This is the shell of a robot arm's wrist joint, which also carries the neighbouring link on a side port. The origin is where the joint axis z meets the port axis x.
- Gear: Ø70, entering at z −37.4 and seated at z −18.5; eight M3 on Ø64, first at 22.5°, 5 mm engaged.
- Shaft seal: Ø26 × 4, above that seat.
- Sealing ring: Ø75, its rubber lip bears on the end face at z −37.4.
- Stator: Ø54, z −10.5 to 2.5; windings 4.5 beyond each end.
- End shield: face z 9.5, spigot Ø54; M3 on Ø62 at 90, 225, 315°.
- Cap: Ø75, on the plane z = 23.5 + 0.364x.
- Port: face x 47.35; pilot Ø54 × 7; M3 on Ø63 at ±36, ±72, ±108, ±146° from +z, 6.3 mm engaged; radial M3 locking screw from +z, 4 mm behind the face.
- Wires pass from motor to port.
- Torque 28 N m, briefly 50.
- Dust, splashes, 0 to 50 °C.
- 7,500 a year.

The joint needs two barrels crossing at right angles, hollow from three sides. Die casting in A380 gives that with three slides, and 7,500 a year carries the die. Cores draw out of the cap's end, the gear's end and the port with 1.2° of draft. The barrel's wall therefore grows from about 2 mm at the rim to 3 mm at the inner web.

That web, between gear and motor, is only 2.5 mm thick. The gear's screws need 6 mm of thread, so a boss rises behind each one. Lobes inside the port do the same for the coupling screws. A separate tube, 2.6 mm thick or more, holds the stator, and 2 mm ribs tie it to the barrel.

The casting leaves about 0.5 mm on the machined seats, but about 1 mm in the seal's bore and on the tips of the port's lobes, which centre the pilot. Gear and seal seats are turned from one end, stator and shield seats from the other. An 8 mm blend joins port and barrel outside. Inside, sharp corners where ribs, bosses and lobes meet the walls would tear the metal as it shrinks and wear the die's edges. A general note on the casting drawing therefore gives every cast inside corner without a drawn radius one of 1 mm, which the toolmaker cuts into the die. The model leaves these small radii out. Powder coat covers the skin, with the seats masked.

The part in CadQuery (millimetres):

```python
"""Small housing."""

from math import cos, radians, sin, tan
import cadquery as cq

r, port, port_r, blend, rim, slant = 37.5, 47.35, 37.1, 8, 23.5, 20
ring_seat, align = -37.4, 4
coupling, coupling_circle, coupling_pitch = 3, 31.5, 36
coupling_length, pilot_r = 10, 27
wall, web, port_floor, window = 1.9, 2.5, 21, (26, -6, 24.5)
gear_r, gear_seat, gear_grip = 35, -18.5, 15
gear_circle, gear_screws, gear_screw, pilot = 32, 8, 20, 7
stator_r, stack, winding = 27, (-10.5, 2.5), 4.5
seal_d = 26
shield_circle, shield_angles = 31, (90, 225, 315)
KEYHOLE_PLATE = 3.2
ROOT_FILLET = 1
KEY_SHIFT = 2
WASHER = 0.5
LEAD_IN = ROOT_FILLET + 0.3  # a register's chamfer clears the pilot's root, so that the coupling's faces meet
SPOT_FACE = 6.5
REGISTER = 1.5
CAST_STOCK, CORE_DRAFT, RIB, STATOR_TUBE = 0.5, 1.2, 2, 2.6
SHIELD_THREAD = 6.5
SEAL_WIDTH = 4
# The two screws farthest from the alignment screw stand closer together, so that a coupling shuts one way round only.
one_side = [*range(coupling_pitch, 180 - coupling_pitch, coupling_pitch), 180 - coupling_pitch + KEY_SHIFT]
coupling_angles = one_side + [360 - a for a in one_side[::-1]]
gear_angles = [(k + 0.5) * 360 / gear_screws for k in range(gear_screws)]
tube_top = stack[1] + winding + 1 + REGISTER
METRIC = {3: (0.5, 2.5)}  # pitch, tap drill
DRILL_POINT = 0.3  # height of a 118 degree point, in diameters

coupling_thread = coupling_length - WASHER - KEYHOLE_PLATE + 1.5
gear_thread = gear_screw - gear_grip + 1.2
align_seat = port_r - 1
align_thread = align_seat - pilot_r + 0.5


def polar(radius, angles):
    return [(radius * cos(radians(a)), radius * sin(radians(a))) for a in angles]


def turned(points):
    """A half section of (radius, z), revolved about z."""
    return cq.Workplane("XZ").polyline(points).close().revolve(360, (0, 0, 0), (0, 1, 0))


def level(z, way=1):
    """The face at height z that looks up (1) or down (-1)."""
    return cq.Plane(origin=(0, 0, z), xDir=(1, 0, 0), normal=(0, 0, way))


def port_face(lift=0):
    return cq.Plane(origin=(port + lift, 0, 0), xDir=(0, 0, 1), normal=(1, 0, 0))


def pilot_depth(size, thread):
    return thread + 2 * METRIC[size][0]


def tapped(face, points, size, thread):
    """Blind threads, with the tap drill's hole and point beyond them."""
    core, deep = METRIC[size][1], pilot_depth(size, thread)
    hole = turned([(0, 0), (size / 2, 0), (size / 2, -thread), (core / 2, -thread), (core / 2, -deep),
                   (0, -deep - DRILL_POINT * core)]).val()
    return cq.Workplane(face).pushPoints(points).eachpoint(lambda loc: hole.moved(loc), True)


def radial_slots(face, circle, angles, length, width, depth, draft):
    """Radial pillars that start at the face and widen with depth."""
    grow = 2 * depth * tan(radians(draft))
    slots = cq.Workplane("XY")
    for a in angles:
        slots = slots.union(
            cq.Workplane(face)
            .transformed(rotate=(0, 0, a))
            .center(circle, 0)
            .slot2D(length + width, width)
            .workplane(offset=-depth)
            .slot2D(length + width + grow, width + grow)
            .loft(ruled=True)
        )
    return slots


def drum():
    """The barrel's full cylinder, with its seam away from the port."""
    return cq.Workplane("XY").cylinder(3 * r, r).rotate((0, 0, 0), (0, 0, 1), 180)


def housing_skin():
    """The casting's outside: barrel and side port, blended, and cut on a slant for the cap."""
    skin = drum().union(cq.Workplane(port_face(CAST_STOCK)).circle(port_r).extrude(-port))
    skin = skin.edges("%BSPLINE").fillet(blend)
    slope = tan(radians(slant))
    keep = (
        cq.Workplane("XZ")
        .polyline([(-2 * r, ring_seat), (port, ring_seat), (port, rim + port * slope), (-2 * r, rim - 2 * r * slope)])
        .close()
        .extrude(2 * r, both=True)
    )
    return skin.intersect(keep)


def motor_room():
    """Cored from the cap's end: stator tube, ribs, bosses for the gear screws and pillars for the end shield"""
    slope, floor, top = tan(radians(CORE_DRAFT)), gear_seat + web, tube_top + CAST_STOCK
    seal, seat, tube, barrel = seal_d / 2 - CAST_STOCK, stator_r - 0.3, stator_r + STATOR_TUBE, r - wall
    seal_top, ledge = gear_seat + SEAL_WIDTH + 0.8, stack[0] + CAST_STOCK
    room = turned([(0, gear_seat - CAST_STOCK), (seal - 0.7, gear_seat - CAST_STOCK), (seal - 0.4, seal_top), (seal + 2.4, seal_top),
                   (seal + 3.2, floor), (seat - 1.4, floor), (seat - 1.1, ledge), (seat - slope * (top - ledge), ledge), (seat, top), (tube, top),
                   (tube + slope * (top - floor), floor), (barrel - slope * (r - floor), floor), (barrel - slope * (r - top), top + 1),
                   (barrel + slope * 10, r + 10), (0, r + 10)])
    room = room.edges("%CIRCLE").filter(lambda e: abs(e.Center().z - floor) < 0.01 and e.radius() > tube).fillet(1)
    room = room.edges("%CIRCLE").filter(lambda e: abs(e.Center().z - floor) < 0.01 and seat - 2 < e.radius() < seat).fillet(0.8)

    boss_top = gear_seat + pilot_depth(coupling, gear_thread) + 2.5
    room = room.cut(radial_slots(level(boss_top), gear_circle + 3, gear_angles, 6, 1.8 * coupling, boss_top - gear_seat, 2))
    near, far = stator_r + 3, r
    room = room.cut(radial_slots(level(top), (near + far) / 2, shield_angles, far - near, 6, top - floor + 1, CORE_DRAFT))

    section = [(-RIB / 2, top - 4), (RIB / 2, top - 4), (RIB / 2 + 0.7, floor - 1), (-RIB / 2 - 0.7, floor - 1)]
    rib = cq.Workplane("YZ", origin=(tube - 1, 0, 0)).polyline(section).close().extrude(r - tube + 1)
    for a in gear_angles[1:-1]:
        room = room.cut(rib.rotate((0, 0, 0), (0, 0, 1), a))
    return room


def port_room():
    """Cored from the side port: a lobe for each coupling screw, one for the alignment screw and one opposite it, and the window for the wires"""
    mouth, (width, low, high) = port_face(CAST_STOCK), window
    deep, lobe = port + CAST_STOCK - port_floor, 1.9 * coupling
    core_r = port_r - wall - 0.4
    room = (
        cq.Workplane(mouth)
        .circle(core_r)
        .workplane(offset=-deep)
        .circle(core_r - deep * tan(radians(CORE_DRAFT)))
        .loft(ruled=True)
    )
    room = room.cut(radial_slots(mouth, pilot_r - 0.8 + lobe / 2 + 5, [0, 180, *coupling_angles], 10, lobe, deep, CORE_DRAFT))
    room = room.cut(drum())

    window_deep = port - 4 + CAST_STOCK - (stator_r + STATOR_TUBE + 1.5)
    inset = window_deep * tan(radians(2))
    outer = cq.Sketch().rect(high - low, width).vertices().fillet(0.4 * width)
    inner = cq.Sketch().rect(high - low - 2 * inset, width - 2 * inset).vertices().fillet(0.4 * width - inset)
    opening = (
        cq.Workplane(port_face(CAST_STOCK - 4))
        .center((low + high) / 2, 0)
        .placeSketch(outer, inner.moved(cq.Location(cq.Vector(0, 0, -window_deep))))
        .loft(ruled=True)
    )
    return room.union(opening)


def output_end_cut():
    """Turned from the output end: the seats of the gear and the shaft seal"""
    seal = seal_d / 2
    return turned([(0, ring_seat - 2), (gear_r + 0.3, ring_seat - 2), (gear_r + 0.3, ring_seat), (gear_r, ring_seat + 0.6),
                   (gear_r, gear_seat), (seal + 0.4, gear_seat), (seal, gear_seat + 0.7), (seal, gear_seat + SEAL_WIDTH),
                   (0, gear_seat + SEAL_WIDTH)])


def motor_end_cut():
    """Turned from the cap's end: the end shield's face and the stator's seat"""
    return turned([(0, stack[0]), (stator_r, stack[0]), (stator_r, tube_top - 0.4), (stator_r + 0.4, tube_top),
                   (shield_circle + 3.4, tube_top), (shield_circle + 3.4, tube_top + 1), (0, tube_top + 1)])


def register():
    """The bore that takes the next piece's pilot, with its lead-in."""
    deep = pilot + 0.5
    return (
        cq.Workplane("XY")
        .polyline([(port, 0), (port, pilot_r + LEAD_IN), (port - LEAD_IN, pilot_r), (port - deep, pilot_r), (port - deep, 0)])
        .close()
        .revolve(360, (0, 0, 0), (1, 0, 0))
    )


# The small radii where ribs, bosses and lobes meet the walls are left out: the casting drawing's general note sets them at 1 mm
part = housing_skin()
for room in (motor_room, port_room, output_end_cut, motor_end_cut, register):
    part = part.cut(room())
part = part.cut(tapped(port_face(), polar(coupling_circle, coupling_angles), coupling, coupling_thread))
part = part.cut(tapped(level(gear_seat, -1), polar(gear_circle, gear_angles), coupling, gear_thread))
part = part.cut(tapped(level(tube_top), polar(shield_circle, shield_angles), 3, SHIELD_THREAD))

# Under the alignment screw's head, just behind a coupling face.
align_face = cq.Workplane("XY", origin=(port - align, 0, align_seat))
part = part.cut(align_face.circle(SPOT_FACE / 2).extrude(12))
part = part.cut(cq.Workplane("XY", origin=(port - align, 0, align_seat)).circle(3 / 2).extrude(-align_thread))

result = part
```
